Inside a spray gun's plastic handle, this part carries water at up to 255 bar from the inlet pipe through a trigger valve to the barrel. The datum is where the barrel's axis meets the part's front face. The barrel enters there; the inlet pipe enters from below, square to it, 30 mm behind the face. Both have G1/4 threads behind a plain nose, 11.2 mm across and 4.2 mm long, and go in 13.2 mm. The valve's axis is parallel to the barrel, 24 mm below it. Its seat, 8 mm across and 11 mm long, starts 24 mm behind the face and runs forward, with side holes 16.7 mm behind the face. A 3.5 mm stem comes out at the front, through a 3.2 x 1.5 mm O-ring and a 1.2 mm PTFE back-up ring in a gland 5.9 mm across and 3.4 mm long. The spring and poppet load from behind. The shells leave 25 mm of thickness and 50 mm of length. 4,000 a year.

All the passages lie in one plane, so a flat block with straight holes is enough. It is sawn from 20 mm brass bar, 42 x 61 mm, and drilled from four sides. At 4,000 a year this avoids a forging die, and free-cutting brass drills fast and does not rust.

The valve bore steps down from the rear: an M10 x 1 mouth, a 9 mm chamber, 8 mm for the seat, 5.9 mm for the stem's O-ring and a reamed 3.5 mm guide. One set-up cuts them all, so the stem runs true to the seat. Seals enter over 30 degree lead-ins.

A 5 mm hole drilled from the top joins the space round the seat to the barrel's port. Its mouth and the valve's rear mouth take M10 x 1 plugs.

The thinnest outside wall, beside the G1/4 threads, is 3.4 mm. At 255 bar it carries about 25.5 x 13.16 / (2 x 3.42) = 49 MPa on average and 25.5 x (10^2 + 6.58^2) / (10^2 - 6.58^2) = 64 MPa at the bore, which is modest for this brass. Inside, the cross hole's 9 mm bore just breaks into the end of the barrel's port, which does no harm, as both hold the same water.

The part in FreeCAD (millimetres):

```python
"""Gun valve body. x runs forward and y up; the barrel's axis meets the front face at (-56, 0, 0)."""

from math import radians, tan
import FreeCAD as App
import Part
from FreeCAD import Vector

X = Vector(1, 0, 0)
Y = Vector(0, 1, 0)
PIPE_IN = 13.2
BODY_XS, BODY_YS, BODY_T, GUN_VALVE_Y, GUN_SEAT_X, GUN_INLET_X, GUN_CROSS_X = (-98, -56), (-46, 15), 20, -24, -80, -86, -73
GUN_SEAT_D = 8
GUN_SEAT_L = 11
GUN_STEM = 3.5
GLAND_D = 5.9
GLAND_L = 3.4
M10F = 10
G14 = 13.16
SHORT_LEAD = 0.45
LEAD_L = SHORT_LEAD / tan(radians(30))
# Outlines are rows of (diameter, depth)
M10_PORT = [(M10F, 0), (M10F, 8.2), (9, 8.2)]
G14_PORT = [(G14, 0), (G14, 11.1), (11.8, 11.1), (11.8, PIPE_IN)]
GUN_SEAT_IN, GLAND_IN = GUN_SEAT_X - BODY_XS[0], GUN_SEAT_X + GUN_SEAT_L - BODY_XS[0]


def drill(d, start, depth):
    """The outline of a drilled hole with its pointed end."""
    return [(d, start), (d, depth), (0, depth + d / 2 / tan(radians(70)))]


def spun(rows, at, way):
    """Revolves an outline of (diameter, depth) rows about the line from a point along way."""
    out = Vector(0, 0, 1).cross(way)
    points = [at + way * z + out * (d / 2) for d, z in [(0, rows[0][1])] + rows]
    return Part.Face(Part.makePolygon(points + points[:1])).revolve(at, way, 360)


valve = spun(
    M10_PORT
    + [
        (9, GUN_SEAT_IN),
        (GUN_SEAT_D + 2 * SHORT_LEAD, GUN_SEAT_IN),
        (GUN_SEAT_D, GUN_SEAT_IN + LEAD_L),
        (GUN_SEAT_D, GLAND_IN),
        (GLAND_D + 2 * SHORT_LEAD, GLAND_IN),
        (GLAND_D, GLAND_IN + LEAD_L),
        (GLAND_D, GLAND_IN + GLAND_L),
        (GUN_STEM, GLAND_IN + GLAND_L),
        (GUN_STEM, 43),
        (0, 43),
    ],
    Vector(BODY_XS[0], GUN_VALVE_Y, 0),
    X,
)
outlet = spun(
    G14_PORT + drill(6, PIPE_IN, BODY_XS[1] - GUN_CROSS_X),
    Vector(BODY_XS[1], 0, 0),
    Vector(-1, 0, 0),
)
inlet = spun(
    G14_PORT + drill(6, PIPE_IN, GUN_VALVE_Y - BODY_YS[0]),
    Vector(GUN_INLET_X, BODY_YS[0], 0),
    Y,
)
# The cross hole starts with a spot face
cross = spun(
    [(17, -3), (17, 0)] + M10_PORT + [(9, 10)] + drill(5, 10, BODY_YS[1] - GUN_VALVE_Y - 1),
    Vector(GUN_CROSS_X, BODY_YS[1] - 0.5, 0),
    Vector(0, -1, 0),
)

body = Part.makeBox(
    BODY_XS[1] - BODY_XS[0],
    BODY_YS[1] - BODY_YS[0],
    BODY_T,
    Vector(BODY_XS[0], BODY_YS[0], -BODY_T / 2),
)
result = body.cut(valve).cut(outlet).cut(inlet).cut(cross).removeSplitter()
Part.show(result)
```
